- Purpose: a cross rail that ties two uprights of a small outdoor wire wall. It serves at the bottom or the top.
- Each hutch has three, so 15,000 a year.
- Datum: the wall's outer edge, top or bottom.
- The uprights are 30 mm wide and 18 mm thick, with inner edges 404 mm apart.
- Each has a mortise 8.2 mm wide and 10 mm deep. It is open at the datum edge and ends in a full round 28.6 mm from it.
- A 3.5 x 45 mm screw comes through each upright, 15 mm from the datum.
- Wire mesh is stapled to the inner face.
- Worst load: 100 N from a hand at mid-span, at the top.
- Timber moisture 11 to 20%.

The mortise's round end has to be hidden, so the rail must be wider than 28.6 mm; I take 30 mm. At 18 mm thick it lies flush with the uprights. The leaning hand gives 100 x 404 / 4 = 10,100 N·mm over 2,700 mm³, or 3.7 MPa, which spruce carries easily.

The tenons are 8 mm thick and 9.5 mm long, half a millimetre short of the mortise's bottom, so the shoulders close first. Overall the rail is 423 mm long. A 5 mm shoulder on the inner edge keeps the tenon clear of the round; on the outer edge it runs straight out.

Each end has a 2.5 mm pilot for the screw, because a screw into end grain near an edge splits softwood. The two ends match, so the rail is crosscut, tenoned and drilled with one setting.

The model, in CadQuery:

```python
"""Side rail."""

import cadquery as cq

BAR_W, BAR_T = 30, 18
TENON_T = 8  # glued stub tenons
SET_IN = 5  # edge shoulder of a tenon, which covers the mortise's round end
DEEP = 10
DEPTH = 500
SIDE_W = DEPTH - 2 * BAR_T
END_PLAY = 0.5
SCREWS = {"Frame screw": (3.5, 45), "Panel screw": (3.5, 35), "Long screw": (3.5, 50),
          "Roof screw": (3.5, 25), "Trim screw": (3, 30), "Hinge screw": (3, 16), "Bolt screw": (2.5, 12)}
PILOT_DRILL = {3.5: 2.5, 3: 2.1, 2.5: 1.8}
CORNER = (False, False, True)


def rail(frame_w, width=BAR_W, deep=DEEP):
    """It spans between a frame's stiles, with a tenon at each end."""
    length, tenon = frame_w - 2 * BAR_W, deep - END_PLAY
    tenons = (
        cq.Workplane("XY", origin=(-tenon, 0, 0))
        .box(length + 2 * tenon, width - SET_IN, TENON_T, centered=CORNER)
    )
    body = cq.Workplane("XY").box(length, width, BAR_T, centered=CORNER).union(tenons)

    d, screw_length = SCREWS["Frame screw"]
    pilot_depth = screw_length - (BAR_W - tenon) + END_PLAY
    for x, depth in ((-tenon, pilot_depth), (length + tenon, -pilot_depth)):
        pilot = cq.Workplane("YZ", origin=(x, width / 2, 0)).circle(PILOT_DRILL[d] / 2).extrude(depth)
        body = body.cut(pilot)
    return body


frame_w = SIDE_W

result = rail(frame_w)
```
